The base and shoulder joints of a collaborative arm are open at one end over their electronics, and need a removable lid, 5,000 a year. With z along the joint's axis, x toward its side port and zero where the two cross, the housing is a 150 mm cylinder cut at z = 46 on the axis, rising 22° toward the port; on this rim lies a foam gasket, 72 to 75.8 mm in radius, which the closed lid must leave 1.3 mm thick. Four M3 posts stand on a 59 mm radius at 45° to x, with their ends at z = 81.4 on the port side and 69.6 on the far side, and the room inside a 50 mm radius must stay free up to z = 70. The lid keeps splashes out to IP54, is wiped with alcohol, and may have no screw heads standing out where people brush past.

PP bears alcohol and moulds in colour, so the lid needs no paint. The wall is 2.2 mm.

The posts differ by 11.7 mm over 83.4, so the crown slopes 8° with them and all four screw pockets are equally deep. At 4 mm they sink a 3 mm cap head by 1 mm at its middle. Their 2.5 mm floors clamp straight on the posts, so the posts, not the screws' torque, set the gasket's squeeze.

The pockets run out to the flank and widen upward by 3° a side, so the mould pulls along the axis. It parts on the slanted rim.

A bead at the foot reaches a radius of 76.3 mm and covers the gasket's outer edge. The foot is 3.2 mm wide, of which 1.9 mm lies over the housing's wall and does the sealing. The crown's edge is rounded by 10 mm for people who touch it.

The part in CadQuery (millimetres):

```python
"""Large lid."""

import math
import cadquery as cq

CLEAR = {2.5: 2.9, 3: 3.4, 4: 4.5, 5: 5.5, 6: 6.6}
GASKET, LID_WALL, BEAD, BEAD_HEIGHT, LID_POCKET, LID_POCKET_DEPTH, LID_FLOOR = 2, 2.2, 1, 3.5, 7.4, 4, 2.5
GASKET_SQUEEZE = 0.35  # closed-cell foam; the lid stops on its standoffs
lid_angles = (45, 135, -135, -45)

r = 75
slant, rim, crown, crown_slope, crown_x, crown_r, crown_edge, lid_post_r = 22, 46, 82, 8, 1, 67, 10, 59


def tan(angle):
    return math.tan(math.radians(angle))


def polar(r, angle, z=0):
    return cq.Vector(r * math.cos(math.radians(angle)), r * math.sin(math.radians(angle)), z)


def crown_height(x):
    return crown + x * tan(crown_slope)


def lid_seats():
    """Where the heads of the lid's screws bear."""
    return [polar(lid_post_r, a, crown_height(polar(lid_post_r, a).x) - LID_POCKET_DEPTH) for a in lid_angles]


def slanted_disc(x, z, slope, r):
    """An outline on a slope that is a circle when seen along the joint's axis."""
    ellipse = cq.Edge.makeEllipse(
        r / math.cos(math.radians(slope)), r,
        pnt=cq.Vector(x, 0, z + x * tan(slope)),
        dir=cq.Vector(-tan(slope), 0, 1),
        xdir=cq.Vector(1, 0, tan(slope)),
    )
    return cq.Wire.assembleEdges([ellipse])


def lid_lift():
    """How far the squeezed gasket holds the lid off the housing."""
    return (1 - GASKET_SQUEEZE) * GASKET / math.cos(math.radians(slant))


def lid_dome(inset=0.0, sink=0.0):
    dome = cq.Solid.makeLoft([
        slanted_disc(0, rim + lid_lift() - sink, slant, r + 0.3 - inset),
        slanted_disc(crown_x, crown - inset, crown_slope, crown_r - inset),
    ], True)
    return cq.Workplane(obj=dome).faces(">Z").edges().fillet(crown_edge - inset)


def lid_notches(body, width, drop):
    """One for each screw, open toward the lid's flank."""
    for angle, seat in zip(lid_angles, lid_seats()):
        middle = polar(lid_post_r + 10, angle, seat.z - drop)
        notch = (
            cq.Workplane("XY", origin=middle.toTuple())
            .slot2D(20 + width, width, angle)
            .extrude(8 + drop, taper=-3)
        )
        body = body.cut(notch)
    return body


def lid_outside():
    foot = rim + lid_lift()
    bead = cq.Solid.makeLoft([
        slanted_disc(0, foot, slant, r + 0.3 + BEAD),
        slanted_disc(0, foot + BEAD_HEIGHT, slant, r + BEAD),
    ], True)
    outside = lid_notches(lid_dome().union(cq.Workplane(obj=bead)), LID_POCKET, 0)
    for seat in lid_seats():
        outside = outside.cut(cq.Workplane("XY", origin=seat.toTuple()).circle(CLEAR[3] / 2).extrude(-LID_FLOOR))
    return outside


def lid_inside():
    return lid_notches(lid_dome(LID_WALL, 0.5), LID_POCKET + 3.2, LID_FLOOR)  # screw bosses


result = lid_outside().cut(lid_inside())
```
